On a car wash gantry a disc brush is pushed sideways against the car's wheels, and this part ties its gearmotor to the slide. Taking the motor's output axis as datum, the motor's face has four M8 threads at 30 mm across and 30 mm up or down, a 35 mm shaft collar turns in the middle against the motor's 40 mm hollow shaft, which turns with it and ends flush with the face, two guide rods with M10 threads end in the plane of that face, 52 mm to either side and 100 mm below, and the shoulder of an air cylinder's M10 rod end lies midway between them. There are 35 mm between the motor's face and the brush hub; the brush presses with 150 N, at worst at its rim, 190 mm above the axis. The place is wet, and 600 parts are needed a year.

Motor, rods and cylinder all end in one plane, so a single flat plate joins them. It is laser cut from 8 mm S235 and galvanised; there is nothing to bend or weld.

The worst load is 150 N at the rim, 290 mm above the rods: 43.5 N m. Through the three 11 mm holes at rod height, 111 mm of width is left, so the stress is 43,500/(111 × 8²/6) = 37 N/mm². The thickness serves stiffness more than strength, and leaves 27 mm of the 35 mm gap for screw heads.

A 42 mm hole clears the turning collar, and the end of the hollow shaft by 1 mm all round. The 11 mm holes give the rods a little freedom to settle in line with their bushes before they are tightened. The plate is 144 mm wide at the rods and narrows to 100 mm above the motor screws.

The part in build123d (millimetres):

```python
"""Feed plate. z is measured from the floor: the motor's output axis lies along x at y = 0, z = 300.

The motor's face is at x = 0, and the brush lies toward -x.
"""

import math
from build123d import *

GEAR_BOLT = 30
DISC_Z = 300
SLIDE_T = 8
ROD_Y = 52
ROD_Z = 200
X, Y, Z = Vector(1, 0, 0), Vector(0, 1, 0), Vector(0, 0, 1)
CLEARANCE = {3: 3.4, 4: 4.5, 4.2: 4.6, 4.8: 5.3, 5: 5.5, 6: 6.6, 8: 9, 10: 11, 12: 13.5, 20: 22}
SQUARE = [(u * GEAR_BOLT, v * GEAR_BOLT) for u in (-1, 1) for v in (-1, 1)]


def outline(*corners):
    """A closed outline through corners (u, v) or (u, v, radius)."""
    points, spans = [Vector(*c[:2]) for c in corners], []
    for k, corner in enumerate(corners):
        here, radius = points[k], corner[2] if len(corner) > 2 else 0
        back, on = (points[k - 1] - here).normalized(), (points[(k + 1) % len(points)] - here).normalized()
        half = math.acos(max(-1, min(1, back.dot(on)))) / 2
        reach = radius / math.tan(half) if radius else 0
        crown = here + (back + on).normalized() * radius * (1 / math.sin(half) - 1) if radius else None
        spans.append((here + back * reach, crown, here + on * reach))
    edges = []
    for (start, crown, end), following in zip(spans, spans[1:] + spans[:1]):
        if crown is not None:
            edges.append(Edge.make_three_point_arc(start, crown, end))
        if (following[0] - end).length > 1e-6:
            edges.append(Edge.make_line(end, following[0]))
    face = Face(Wire(edges))
    return face if face.normal_at().Z > 0 else -face


def discs(points, diameter):
    with BuildSketch() as sketch:
        with Locations(*points):
            Circle(diameter / 2)
    return sketch.sketch


def prism(axis, sketch, start, end, mode=Mode.ADD):
    """Extrudes a sketch along an axis; its coordinates are (y, z) for "x", (x, z) for "y" and (x, y) for "z"."""
    plane, way = {"x": (Plane.YZ, X), "y": (Plane.XZ, Y), "z": (Plane.XY, Z)}[axis]
    extrude(Pos(way * start) * (plane * sketch), end - start, dir=way, mode=mode)


def cut(axis, sketch, start, end):
    prism(axis, sketch, start, end, Mode.SUBTRACT)


ROD_HOLES = [(-ROD_Y, ROD_Z), (ROD_Y, ROD_Z)]

with BuildPart() as plate:
    prism("x", outline((-72, ROD_Z - 22, 8), (72, ROD_Z - 22, 8), (72, ROD_Z + 30, 20), (50, DISC_Z + 50, 12), (-50, DISC_Z + 50, 12), (-72, ROD_Z + 30, 20)), -SLIDE_T, 0)
    cut("x", discs(ROD_HOLES + [(0, ROD_Z)], CLEARANCE[10]), -SLIDE_T, 0)
    cut("x", discs([(u, DISC_Z + v) for u, v in SQUARE], CLEARANCE[8]), -SLIDE_T, 0)
    cut("x", discs([(0, DISC_Z)], 42), -SLIDE_T, 0)

result = plate.part
```
